A tool plate is kept from turning and drooping by two rods, each sliding 50 mm in a bronze bush of 19.05 mm bore that lies 1.5 to 33.25 mm behind the body's front face. Retracted, the rod's front end is 1 mm behind that face; extended, its tail must still fill the bush yet stay clear of a screw hole that begins at 35.4 mm. Its front end takes a screwed-in head with a 10.97 mm spigot 3 mm long, a 3 mm relief and 13 mm of M10 x 1, tightened to 15 N m, and 84 N act sideways 99 mm ahead of the bush; 1,000 a year.

Shafting is sold hardened, chromed and ground to 19 h6, which runs in the bush with 0.05 to 0.08 mm of play. Buying it leaves only the ends to work: the holes lie in the soft core, but the cut to length and the chamfers go through the chrome and the hard skin, and are ground.

The length follows from the two limits. At 84 mm the tail stands at 1 + 84 − 50 = 35 mm when extended: past the bush's end at 33.25 and 0.4 mm short of the screw hole. Bending at the bush is 84 x 99 mm = 8.3 N m, or 12 MPa in a 19 mm bar.

The front has an 11 mm spigot hole and M10 x 1 to 22 mm deep. No jaw or spanner may touch the running face, so the tail has two 4.2 mm holes, 10 mm apart and 6 mm deep, for a pin spanner that holds the rod while the head is tightened.

CAD program (CadQuery, mm):

```python
"""Guide shank: z from its front end toward the tail; retracted, z = 0 lies 1 mm behind the body's front face."""

import math
import cadquery as cq

M10_FINE_D, M10_FINE_PITCH, M10_FINE_DRILL = 10, 1, 9
TAP_RUN = 2.5  # pitches of drilled hole under a blind thread
DRILL_POINT = 140
EDGE = 0.3  # broken edge
SPIGOT_HOLE = 11
SPIGOT_HOLE_L = 4
FEMALE_L = 22
COLLAR_CHAMFER = 0.8
SHANK_D = 19  # h6 shafting, sold hard chromed and ground: 0.05 to 0.08 of play in the fitted bush
SHANK_L = 84  # clears the mounting holes when extended
SPANNER_HOLE_D, SPANNER_HOLE_L, SPANNER_PITCH = 4.2, 6, 10  # in the tail: a 4 mm pin spanner holds the shank while its head is tightened
SPANNER_HOLES = [(i * SPANNER_PITCH / 2, 0, SHANK_L) for i in (-1, 1)]


def point_length(d):
    return d / 2 / math.tan(math.radians(DRILL_POINT / 2))


def drill_depth(pitch, length):
    return math.ceil(length + TAP_RUN * pitch)


def drilled_hole(d, depth, lead):
    """A hole down from the origin, with a lead-in, that ends in the drill's point."""
    return (
        cq.Workplane("XZ")
        .polyline([
            (0, 0),
            (d / 2 + lead, 0),
            (d / 2, -lead),
            (d / 2, -depth),
            (0, -depth - point_length(d)),
        ])
        .close()
        .revolve(360, (0, 0, 0), (0, 1, 0))
    )


def female_end():
    """Spigot hole and M10 x 1 thread, up from the front end."""
    depth = drill_depth(M10_FINE_PITCH, FEMALE_L)
    return (
        cq.Workplane("XZ")
        .polyline([
            (0, 0),
            (SPIGOT_HOLE / 2 + EDGE, 0),
            (SPIGOT_HOLE / 2, EDGE),
            (SPIGOT_HOLE / 2, SPIGOT_HOLE_L),
            (M10_FINE_D / 2, SPIGOT_HOLE_L),
            (M10_FINE_D / 2, FEMALE_L),
            (M10_FINE_DRILL / 2, FEMALE_L),
            (M10_FINE_DRILL / 2, depth),
            (0, depth + point_length(M10_FINE_DRILL)),
        ])
        .close()
        .revolve(360, (0, 0, 0), (0, 1, 0))
    )


shank = (
    cq.Workplane("XY")
    .circle(SHANK_D / 2)
    .extrude(SHANK_L)
    .faces("<Z").edges().chamfer(EDGE)
    .faces(">Z").edges().chamfer(COLLAR_CHAMFER)
    .cut(female_end())
)
for position in SPANNER_HOLES:
    shank = shank.cut(drilled_hole(SPANNER_HOLE_D, SPANNER_HOLE_L, EDGE).translate(position))

result = shank
```
